- Links an exoskeleton's hip drive to the thigh bar, which slides on it to fit the client's leg.
- Datum: hip axis, distances downward on the bar's centre line.
- Drive's output arm, on the inner side: 34 mm wide, M5 threads at 98 and 116 mm, 8 mm to either side.
- Housing and cover of the drive reach 65 mm from the axis; a 25 mm finger gap is needed as the leg swings.
- Thigh bar: lies flat on the outer face and, at its shortest, reaches up to 90 mm. Two M6 screws through its slot clamp it, at 180 and 215 mm.
- At that setting a load cell in this bar's own layer comes up to 233 mm.
- Peak loads: 54 N m bending in the bar's plane, 35 N m of twist.
- Dry, indoors. Ten needed a year, five for each leg.

The thigh bar has to slide over the whole outer face, so nothing may stand above it. That makes this a flat strip with countersunk M5 screws at the top. It is laser cut from 6 mm 7075-T6, then drilled, countersunk and tapped.

Its ends follow from the neighbours. It starts at 90 mm, which keeps 25 mm from the drive's cover, and ends at 225 mm, 10 mm below the last screw and 8 mm short of the load cell at the shortest setting.

The width is 32 mm. Twist is the harder load: with the handbook factor of 0.294 for a 32 × 6 mm section, 35,000 / (0.294 × 32 × 36) = 103 MPa in shear. Even the full 54 N m in the bar's plane gives only 54,000 / 1,024 = 53 MPa. A 3 mm bar would see 388 MPa from the twist.

The 6 mm thickness also gives the two M6 clamping screws a thread as deep as their diameter, so no nuts are needed on the client's side. The hole pattern is symmetrical, and the bar fits either leg.

The part in build123d (millimetres):

```python
"""Upper bar."""

from build123d import *

CLEAR = {3: 3.4, 4: 4.5, 5: 5.5, 6: 6.6, 8: 9}  # ISO 273, medium
HEADS = {  # head diameter, head height, key
    "ISO4762": {3: (5.5, 3, 2.5), 5: (8.5, 5, 4), 6: (10, 6, 5), 8: (13, 8, 6)},
    "ISO7380": {3: (5.7, 1.65, 2), 4: (7.6, 2.2, 2.5), 5: (9.5, 2.75, 3), 6: (10.5, 3.3, 4), 8: (14, 4.4, 5)},
    "ISO10642": {3: (6.72, 1.86, 2), 4: (8.96, 2.48, 2.5), 5: (11.2, 3.1, 3)},
}
PLATE = 6  # thickness of the bar
ARM_L = 124
ARM_PAD = 90
ARM_SCREWS = [(x, y) for x in (-8, 8) for y in (-ARM_PAD - 8, 8 - ARM_L)]
BAR_W, BAR_CORNER = 32, 3  # width
LENGTH_SCREW = {"thigh": 180, "shank": 190}  # the upper one of two; so low that a bar at its shortest leaves a finger's 25 to the drive
LENGTH_PITCH, UPPER_BAR_END = 35, 10
DOWN = (Align.CENTER, Align.CENTER, Align.MAX)


def on(frame, points):
    """Places on the face z = 0 of a frame."""
    return [frame * Pos(x, y) for x, y in points]


def drill(places, d, depth):
    with Locations(*places):
        Cylinder(d / 2, depth, align=DOWN, mode=Mode.SUBTRACT)


def sink(places, d, mouth):
    with Locations(*places):
        Cone(d / 2, mouth / 2, (mouth - d) / 2, align=DOWN, mode=Mode.SUBTRACT)


def countersink(places, m, depth):
    drill(places, CLEAR[m], depth)
    sink(places, CLEAR[m], HEADS["ISO10642"][m][0])


def length_screws(link):
    return [(0, -LENGTH_SCREW[link] - n * LENGTH_PITCH) for n in (0, 1)]


def upper_bar_body(link):
    """The strip, and its holes for the drive's arm and for the two clamping screws."""
    end = LENGTH_SCREW[link] + LENGTH_PITCH + UPPER_BAR_END
    with BuildSketch() as outline:
        with Locations((0, -(ARM_PAD + end) / 2)):
            RectangleRounded(BAR_W, end - ARM_PAD, BAR_CORNER)
    extrude(outline.sketch, PLATE)
    countersink(on(Pos(0, 0, PLATE), ARM_SCREWS), 5, PLATE)
    drill(on(Pos(0, 0, PLATE), length_screws(link)), 6, PLATE)


with BuildPart() as bar:
    upper_bar_body("thigh")

result = bar.part
```
